A servo motor's encoder sits on its rear shield and needs a cover against oil mist and splashes (IP65, about 95 °C). Datum: the shield's back face on the motor's axis; y up, z toward the load, mm.
- Shield outline: about 79 square with recessed corners. A 1 mm gasket sheet is to be squeezed to 0.8.
- M2.5 threads in the shield at ±(35, −21) and ±(13.3, 35); recesses 4.8×1 at the first pair can locate the cover.
- M4 heads, 7 across, stand 1 proud at (35, 21) and every 90°. They lie in pockets that are open to the outside and whose inner edge runs 5 from each screw's centre; the gasket has no face to seal on there.
- The encoder is 38 across and reaches 13.5 back; 170 of spare wire lies round it at radius 26.
- A 5.8 lead leaves at the top, leaning 18° forward. It needs a round 8.4 seat for a 5.4 long rubber sleeve, and a wall for a crimped stop 7 across flats.
- Room: 20 back, 60 above the axis.
- 30,000 a year.

At this volume a moulding in PBT-GF30 is right: it keeps its shape when warm and resists oil.

The 2.2 mm sealing wall passes inward of every screw, so no screw hole leads into the encoder's room. Collars 4.6 mm across stop the gasket at 0.8 mm; two of them are longer and locate the cover in the shield. Shallow reliefs, 1.3 mm deep, clear the M4 heads.

Only the encoder needs the full depth. The cover is therefore 13.2 mm deep, with a round boss 3 mm higher in the middle, which leaves 1.3 mm behind the encoder's screws.

A block at the top carries the lead out. One slide cores it roughly, and the 8.4 mm seat is then drilled, so that no parting line crosses the sealing face. The hole beyond is 6 mm, too small for the crimped stop, so the wall takes the lead's pull.

CAD program (build123d, mm):

```python
"""Encoder cover."""

from math import cos, radians, sin, tan
from build123d import *

BODY_HALF, RECESS_AT, RECESS_R, LOBE_R = 39.4, 25.4, 7, 4  # at the housing's rear face
LOBE_OUT, LOBE_SIDE = 35, 21  # a screw in a lobe
POCKET_R = 4.8  # the shield's open pockets round the M4 heads, at their floor
GASKET_GAP = 0.8
COVER_H, COVER_GROW, COVER_DRAFT, COVER_WALL, COVER_EDGE = 13.2, 0.5, 1, 2.2, 1
BOSS_D, BOSS_TOP_D, BOSS_H = 54, 46, 3
NOTCH_SIDE, NOTCH_OUT = 17.3, 30.7  # two opposite lobes are cut away
HEAD_RELIEF = 1.3  # over the heads of the shield screws
TOP_SCREW_SIDE = 13.3
TOP_SCREW_SUNK = 1.5
STOP_D, STOP_SUNK = 4.6, 1  # collars that locate the cover and limit the gasket's squeeze
BLOCK_W, BLOCK_WALL = 24, 2.2
BLOCK_SIDE = [(0, 38), (0, 47), (-4.7, 49.7), (-7.8, 49.6), (-8.2, 48.5), (-8.9, 48.4), (-10.3, 46.3, 2), (-11.8, 39.4), (-11.9, 38)]  # (z, y)
OUTLET_W, OUTLET_SIDE = 12, [(0, 40.2), (2.8, 40.4), (2.8, 46.5), (-7.6, 49.9), (-7.7, 49), (-7.7, 40.2)]  # the raised middle of the block, (z, y)
BLOCK_CORE = [(0, 40.4), (0, 45.2), (-5, 45), (-8.5, 44.8), (-9.4, 40.6)]  # cored on either side of it, (z, y)
ENCODER_LEAD_LEAN = 18
ENCODER_LEAD_AT = (-2.5, 49.3)
LEAD_HOLE, LEAD_SEAT_D, LEAD_SEAT_AT, LEAD_MOUTH_D = 6, 8.4, -7, 11  # the seal's seat, along the lead; drilled, so that no parting line crosses it
LEAD_PILOTS = [(7, 5.8, -3.6, 43.8), (5.2, 2.6, -5.1, 36)]  # cored where that seat is drilled: (width, length, z, y of the end)
LEAD_STOP_AT = -13.6
SHIELD_SCREWS = [(LOBE_OUT, LOBE_SIDE), (-LOBE_SIDE, LOBE_OUT), (-LOBE_OUT, -LOBE_SIDE), (LOBE_SIDE, -LOBE_OUT)]
LOBE_CORES = [(x * 0.99, y * 0.99) for x, y in SHIELD_SCREWS]  # the cover's lobes over them are cored out
SIDE_SCREWS = [(-LOBE_OUT, LOBE_SIDE), (LOBE_OUT, -LOBE_SIDE)]
TOP_SCREWS = [(TOP_SCREW_SIDE, LOBE_OUT), (-TOP_SCREW_SIDE, -LOBE_OUT)]
LOW = (Align.CENTER, Align.CENTER, Align.MIN)
HIGH = (Align.CENTER, Align.CENTER, Align.MAX)


def slope(degrees):
    return tan(radians(degrees))


def polar(r, degrees):
    return r * cos(radians(degrees)), r * sin(radians(degrees))


def turn(point, degrees):
    c, s = polar(1, degrees)
    return point[0] * c - point[1] * s, point[0] * s + point[1] * c


def profile(points, plane=Plane.XZ):
    """A closed sketch through (u, v) or (u, v, corner radius); on XZ it is the half section of a turned shape."""
    with BuildSketch(plane) as sketch:
        with BuildLine():
            Polyline([p[:2] for p in points], close=True)
        make_face()
        for u, v, r in (p for p in points if len(p) == 3):
            fillet(sketch.vertices().sort_by_distance((u, v, 0))[0], r)
    return sketch.sketch


def rounded(sketch, r):
    """The sketch with radius r at each of its sharp corners."""
    ends = [(e @ t, e % t) for e in sketch.edges() for t in (0, 1)]
    sharp = [p for p, a in ends for q, b in ends if (p - q).length < 1e-5 and abs(a.dot(b)) < 0.99]
    with BuildSketch() as soft:
        add(sketch)
        fillet([v for v in soft.vertices() if any((v.center() - p).length < 1e-5 for p in sharp)], r)
    return soft.sketch


def drafted(sketch, z0, z1, angle):
    """A prism from the sketch, laid at z0, to z1; it narrows by the angle on the way."""
    way = 1 if z1 > z0 else -1
    prisms = []
    for face in sketch.faces():
        with BuildPart() as prism:
            extrude(Pos(0, 0, z0) * face, abs(z1 - z0), dir=(0, 0, way))
            draft(prism.faces().filter_by(Axis.Z, reverse=True), Plane((0, 0, z0), z_dir=(0, 0, way)), angle)
        prisms += prism.solids()
    return Part() + prisms


def body_outline(grow=0):
    """The section of housing, shield and cover."""
    half, recess = BODY_HALF + grow, RECESS_AT + grow
    corner = [(half, recess, LOBE_R + grow), (recess, recess, RECESS_R - grow), (recess, half, LOBE_R + grow)]
    return profile([(*turn(p, 90 * k), p[2]) for k in range(4) for p in corner], Plane.XY)


def lobes(corners, r):
    """What lies outward of each (x, y), rounded by r at that corner: it takes a lobe off the section."""
    with BuildSketch() as sketch:
        for x, y in corners:
            with Locations((x * (1 + 10 / abs(x)), y * (1 + 10 / abs(y)))):
                RectangleRounded(20, 20, r)
    return sketch.sketch


def lobes_round(screws, r):
    """The lobes of these screws, to r inward of each."""
    return lobes([(x * (1 - r / abs(x)), y * (1 - r / abs(y))) for x, y in screws], r)


def notches(grow=0):
    x, y = NOTCH_SIDE - grow, NOTCH_OUT - grow
    return lobes([(x, y), (-x, -y)], 1.5 + grow)


def cover_outline():
    with BuildSketch() as outline:
        add(body_outline(COVER_GROW))
        add(notches(), mode=Mode.SUBTRACT)
    return rounded(outline.sketch, 1.3)


def cover_room(wall):
    """The inside of the cover's sealing wall, which passes inward of every screw."""
    with BuildSketch() as room:
        add(body_outline(COVER_GROW - wall))
        add(lobes_round(SHIELD_SCREWS, POCKET_R + wall), mode=Mode.SUBTRACT)
        add(lobes_round(SIDE_SCREWS + TOP_SCREWS, STOP_D / 2 + wall - 0.6), mode=Mode.SUBTRACT)
        add(notches(wall), mode=Mode.SUBTRACT)
    return rounded(room.sketch, 1)


def boss_section(wall):
    """Half section of the round boss, or of the room in it."""
    base, shift = -COVER_H + wall, wall * 0.35
    r0, r1 = BOSS_D / 2 - shift, BOSS_TOP_D / 2 - shift
    return profile([(0, base + 0.5), (r0 + 1.5, base + 0.5), (r0 + 1.5, base), (r0, base, 3), (r1, base - BOSS_H, 3), (0, base - BOSS_H)])


def boss_room():
    with BuildPart() as room:
        revolve(boss_section(COVER_WALL), Axis.Z)
    return room.part


def across(points, width):
    """A prism across the motor, from a side view in (z, y)."""
    with BuildPart() as prism:
        extrude(profile([(p[1], p[0], *p[2:]) for p in points], Plane.YZ), width / 2, both=True)
    return prism.part


def strip(width, low, z0=0, z1=-COVER_H):
    """A block from the height low upward, which is drafted from z0 to z1."""
    return drafted(profile([(-width / 2, low), (width / 2, low), (width / 2, low + 20), (-width / 2, low + 20)], Plane.XY), z0, z1, COVER_DRAFT)


def lead_outlet():
    """The middle of the block, which stands out over the shield."""
    depths = [z for z, y in OUTLET_SIDE]
    with BuildPart() as outlet:
        add(strip(OUTLET_W, BODY_HALF - 5, min(depths) - 1, max(depths) + 1))
        add(across(OUTLET_SIDE, BLOCK_W), mode=Mode.INTERSECT)
    return outlet.part


def block_cores():
    with BuildPart() as cores:
        add(strip(BLOCK_W - 2 * BLOCK_WALL, BODY_HALF - 5))
        add(across(BLOCK_CORE, BLOCK_W), mode=Mode.INTERSECT)
        add(strip(OUTLET_W + 0.1, BODY_HALF - 6, -COVER_H, 1), mode=Mode.SUBTRACT)
    return cores.part


def lead_block():
    with BuildPart() as block:
        add(strip(BLOCK_W, BODY_HALF - 5))
        add(across(BLOCK_SIDE, BLOCK_W + 1), mode=Mode.INTERSECT)
        add(block_cores(), mode=Mode.SUBTRACT)
        add(lead_outlet())
    return block.part


def lead_axis():
    """The encoder lead's way out through its seal, in the cover's coordinates."""
    return Plane((0, ENCODER_LEAD_AT[1], ENCODER_LEAD_AT[0]), x_dir=(1, 0, 0), z_dir=(0, *polar(1, ENCODER_LEAD_LEAN)))


def lead_bore():
    """The seal's seat and the hole under it. The cover's rim runs on unbroken in front of them."""
    hole, seat, mouth, inside = LEAD_HOLE / 2, LEAD_SEAT_D / 2, LEAD_MOUTH_D / 2, LEAD_STOP_AT - 0.5
    with BuildPart() as bore:
        revolve(profile([(0, inside), (hole, inside), (hole, LEAD_SEAT_AT - (seat - hole) / slope(59)), (seat, LEAD_SEAT_AT), (seat, seat - mouth), (mouth, 0), (0, 0)]), Axis.Z)
    return Location(lead_axis()) * bore.part


def lead_pilot():
    with BuildPart() as pilot:
        for width, length, z, y in LEAD_PILOTS:
            with BuildSketch(Plane((0, y, z), x_dir=(1, 0, 0), z_dir=(0, 1, 0))):
                SlotOverall(width - 0.1, length - 0.1)
            extrude(amount=18, taper=-0.6)
    return pilot.part


def moulded_cover():
    """The moulding, before the lead's seat is drilled; z = 0 is the rim that lies on the gasket."""
    depth = COVER_H - COVER_WALL
    with BuildPart() as cover:
        add(drafted(cover_outline(), 0, -COVER_H, COVER_DRAFT))
        fillet(cover.faces().sort_by(Axis.Z)[0].edges(), COVER_EDGE)
        revolve(boss_section(0), Axis.Z)
        add(lead_block())
        add(drafted(cover_room(COVER_WALL), 0, -depth, COVER_DRAFT), mode=Mode.SUBTRACT)
        add(boss_room(), mode=Mode.SUBTRACT)
        add(lead_pilot(), mode=Mode.SUBTRACT)
        add(drafted(lobes_round(SHIELD_SCREWS, POCKET_R), 0, -HEAD_RELIEF, 3), mode=Mode.SUBTRACT)
        with Locations([(x, y, -1) for x, y in LOBE_CORES]):
            Cone(2.7, 2.9, depth - 1, align=HIGH, mode=Mode.SUBTRACT)
        with Locations(SIDE_SCREWS):
            Cone(STOP_D / 2, STOP_D / 2 - 0.05, GASKET_GAP + STOP_SUNK, align=LOW)
        with Locations(TOP_SCREWS):
            Cylinder(STOP_D / 2, GASKET_GAP, align=LOW)
        with Locations([(x, y, GASKET_GAP + STOP_SUNK) for x, y in SIDE_SCREWS + TOP_SCREWS]):
            Cone(3 / 2, 2.7 / 2, COVER_H + GASKET_GAP + STOP_SUNK, align=HIGH, mode=Mode.SUBTRACT)
        with Locations([(x, y, -COVER_H) for x, y in TOP_SCREWS]):
            Cone(2.6, 2.5, TOP_SCREW_SUNK, align=LOW, mode=Mode.SUBTRACT)
    return cover.part


with BuildPart() as cover:
    add(moulded_cover())
    add(lead_bore(), mode=Mode.SUBTRACT)

result = cover.part
```
